Design the floor of a spraying drone's power bay; 2,400 a year. x runs from the centre line, y back from the end frame, z up from the frame's mid-height, in mm.

- End frame: M4 threads at x ±121, clearance holes at ±32, all at z −2. Cable windows 64 wide at x ±80; leads cross at z 2.5. A middle window, 44 wide, passes two 10 mm leads at x ±12, z 14.
- Rails outside x ±138 end at y 7.
- Circuit board, 0.3 kg with plugs: underside at z −6, 3.2 holes at (±102, 80) and (±38, 38).
- Cover: skirt edge at z −11.5, outside corners (±177, 61), (±163, 89), (±134, 103), on a gasket 1.5 thick when squeezed. Its screw bosses end at (±150, 35, 60) and (±128, 73, 54). It weighs about 0.3 kg and is held by these screws alone.
- The cover's rear opening, 90 wide and up to z 59, is yours to close. A lamp sits there at z 16, with a lead.

Screws to the cover enter from below. Jolts reach 3 g. Water that gets in must drain.

Floor, front wall, rear panel and posts in one piece call for a moulding, and 2,400 a year carry the mould. PA6-GF30 is stiff enough: board and cover together weigh only 18 N at 3 g.

The floor is 2.5 mm thick with its top at z −13, under the gasket. A 3 mm wall stands against the end frame and takes its four screws. It is notched down to z −9 in front of the two outer windows, below the leads. Elsewhere it ends at z 8, 1 mm under the leads of the middle window.

Four posts, 67 and 73 mm high, reach the cover's bosses. They are hollow and cored from below, which keeps the walls even and lets the screws in. Four short posts, 7 mm high, lift the board off a wet floor, and two 4 mm holes drain it.

A lip 8 mm high stands inside the skirt and backs the gasket. The rear panel fills the cover's opening with about 0.4 mm of play, and has an 8 mm hole for the lamp's lead. The wall holes are drilled in a jig.

The model, in FreeCAD:

```python
"""Tail tray. Floor of the power bay, screwed to the rear end frame; carries the distribution board.
The program has the end frame's rear face at y 225 and the frame's mid-height at z 476; the brief counts from there."""

import math
import FreeCAD as App
import Part
from FreeCAD import Vector

SIDES = (1, -1)
DRAFT = 1
CLEAR = {3: 3.4, 4: 4.5, 5: 5.5, 6: 6.6}
RAIL_W = 40
RAIL_L = 464
RAIL_OUT = 178
RAIL_IN = RAIL_OUT - RAIL_W
END_Y = 225
END_WINDOW_X = 80
END_WINDOW_W = 64
COVER_EDGE = 9
COVER_STEP_Y = 234
TRAY_T = 2.5
GASKET_W = 4
TAIL_FLOOR = 463
TAIL_PLAN = [(177, 176), (177, 286), (163, 314), (134, 328)]
TAIL_DRAIN = (100, 240, 4)
PANEL_W = 90
PANEL_R = 16
TAIL_PANEL_Z = 535
TAIL_POSTS = [(150, 260, 536), (128, 298, 530)]
STATUS_Z = 492
TAIL_WALL_TOP = 484
TAIL_WALL_SCREWS = [(121, 474), (32, 474)]
BOARD_Y = 284
BOARD_Z = TAIL_FLOOR + 7
BOARD_SCREWS = [(102 * x, 21) for x in SIDES] + [(38 * x, -21) for x in SIDES]

XY = App.Rotation()
XZ = App.Rotation(Vector(1, 0, 0), 90)
YZ = App.Rotation(Vector(1, 1, 1), 120)


def sin(degrees):
    return math.sin(math.radians(degrees))


def tan(degrees):
    return math.tan(math.radians(degrees))


def both_sides(points):
    """A closed outline from the points of its +X half."""
    return [*points, *((-p[0], *p[1:]) for p in reversed(points))]


def corner(points, k):
    """The middle direction of a corner, and half its angle in degrees, between the directions back and on."""
    here = Vector(*points[k][:2])
    back = (Vector(*points[k - 1][:2]) - here).normalize()
    on = (Vector(*points[(k + 1) % len(points)][:2]) - here).normalize()
    return back, on, (back + on).normalize(), math.degrees(back.getAngle(on)) / 2


def outline(points, z=0):
    """The closed wire at z through points (x, y) or (x, y, corner radius)."""
    marks = []
    for k, p in enumerate(points):
        here = Vector(p[0], p[1], z)
        if len(p) < 3:
            marks.append([here])
            continue
        back, on, middle, half = corner(points, k)
        r = p[2]
        marks.append([here + back * (r / tan(half)), here + middle * (r / sin(half) - r), here + on * (r / tan(half))])
    edges = []
    for k, mark in enumerate(marks):
        if len(mark) == 3:
            edges.append(Part.Arc(*mark).toShape())
        following = marks[(k + 1) % len(marks)][0]
        edges.append(Part.LineSegment(mark[-1], following).toShape())
    return Part.Wire(edges)


def inset(points, amount):
    """A convex outline with all its sides moved inward."""
    moved = []
    for k, p in enumerate(points):
        back, on, inward, half = corner(points, k)
        here = Vector(*p[:2]) + inward * (amount / sin(half))
        moved.append((here.x, here.y))
    return moved


def boss(x, y, d, z0, z1, draft=0):
    """A round boss or hole, d across at z0, that narrows toward z1."""
    height = abs(z1 - z0)
    base, along = Vector(x, y, z0), Vector(0, 0, z1 - z0)
    if not draft:
        return Part.makeCylinder(d / 2, height, base, along)
    return Part.makeCone(d / 2, d / 2 - height * tan(draft), height, base, along)


def block(points, z0, z1, draft=0, plane=XY):
    """An outline at z0, extruded to z1 and narrowing on the way."""
    if draft:
        inward = abs(z1 - z0) * tan(draft)
        end = [(*q, *(r - inward for r in p[2:])) for p, q in zip(points, inset(points, inward))]
        solid = Part.makeLoft([outline(points, z0), outline(end, z1)], True, True)
    else:
        solid = Part.Face(outline(points, z0)).extrude(Vector(0, 0, z1 - z0))
    return solid.transformed(App.Placement(Vector(), plane).toMatrix())


def panel(floor, top, inward=0):
    """Outline of the rear panel, seen from ahead."""
    half = PANEL_W / 2 - inward
    return both_sides([(half + 1, floor), (half - 1, top - inward, PANEL_R - inward)])


def rim(plan, inward=0):
    """The +X half of a cover's lower edge, from the end of the rail to the middle."""
    points = inset(both_sides(plan), inward)[:len(plan)] if inward else plan
    return [(points[1][0], COVER_STEP_Y + 2), *((x, y, COVER_EDGE - inward) for x, y in points[1:])]


def tray_features(tray, plan, floor, panel_y, panel_top, posts):
    """A lip inside the cover's skirt, the rear panel, and the hollow posts for the cover's screws."""
    lip = block(both_sides(rim(plan, GASKET_W + 0.2)), floor, floor + 8, DRAFT)
    inner = rim(plan, GASKET_W + 2.2)
    inner[0] = (inner[0][0], inner[0][1] - 1)
    lip = lip.cut(block(both_sides(inner), floor + 8, floor, DRAFT))
    lip = lip.cut(Part.makeBox(PANEL_W + 6, 60, 8, Vector(-PANEL_W / 2 - 3, 300, floor)))

    tongue = block(panel(floor, panel_top, 0.4), -300, -360, plane=XZ)
    tongue = tongue.common(block([(panel_y, floor), (panel_y - 1, panel_top), (panel_y - 2.8, panel_top), (panel_y - 3.7, floor)], -60, 60, plane=YZ))

    tray = tray.multiFuse([lip, tongue])
    for x, y, z in posts:
        for side in SIDES:
            tray = tray.fuse(boss(side * x, y, 12.6, z, floor, -0.7))
            tray = tray.cut(boss(side * x, y, 8, z - TRAY_T, floor - TRAY_T, -0.7))
            tray = tray.cut(boss(side * x, y, 3.8, z - TRAY_T, z))
    return tray


TAIL_PANEL_Y = TAIL_PLAN[-1][1] - 0.3
TAIL_WALL_T = 3

edge = rim(TAIL_PLAN)
tray = block(both_sides([(RAIL_IN - 2, END_Y), (RAIL_IN - 2, RAIL_L / 2 + 1), (edge[0][0], RAIL_L / 2 + 1), *edge[1:]]), TAIL_FLOOR - TRAY_T, TAIL_FLOOR)
tray = tray_features(tray, TAIL_PLAN, TAIL_FLOOR, TAIL_PANEL_Y, TAIL_PANEL_Z, TAIL_POSTS)

low, gap = TAIL_FLOOR + 4, END_WINDOW_W / 2
wall = block(both_sides([
    (RAIL_IN - 2.5, TAIL_FLOOR),
    (RAIL_IN - 3, TAIL_WALL_TOP, 3),
    (END_WINDOW_X + gap + 1, TAIL_WALL_TOP, 3),
    (END_WINDOW_X + gap, low, 2),
    (END_WINDOW_X - gap, low, 2),
    (END_WINDOW_X - gap - 1, TAIL_WALL_TOP, 3),
]), -END_Y, -END_Y - 5, plane=XZ)
wall = wall.common(block([
    (END_Y, TAIL_FLOOR),
    (END_Y + TAIL_WALL_T + 0.1, TAIL_FLOOR),
    (END_Y + TAIL_WALL_T - 0.1, TAIL_WALL_TOP),
    (END_Y + 0.2, TAIL_WALL_TOP),
], -200, 200, plane=YZ))
tray = tray.fuse(wall)

for x, y in BOARD_SCREWS:
    tray = tray.fuse(boss(x, BOARD_Y + y, 6.6, BOARD_Z, TAIL_FLOOR, -DRAFT))
    tray = tray.cut(boss(x, BOARD_Y + y, 2.3, BOARD_Z, TAIL_FLOOR - 1))
for side in SIDES:
    tray = tray.cut(boss(side * TAIL_DRAIN[0], *TAIL_DRAIN[1:], TAIL_FLOOR, TAIL_FLOOR - TRAY_T))
    for x, z in TAIL_WALL_SCREWS:
        tray = tray.cut(Part.makeCylinder(CLEAR[4] / 2, 6, Vector(side * x, END_Y, z), Vector(0, 1, 0)))
tray = tray.cut(Part.makeCylinder(4, 8, Vector(0, TAIL_PANEL_Y, STATUS_Z), Vector(0, -1, 0)))

result = tray.removeSplitter()
Part.show(result)
```
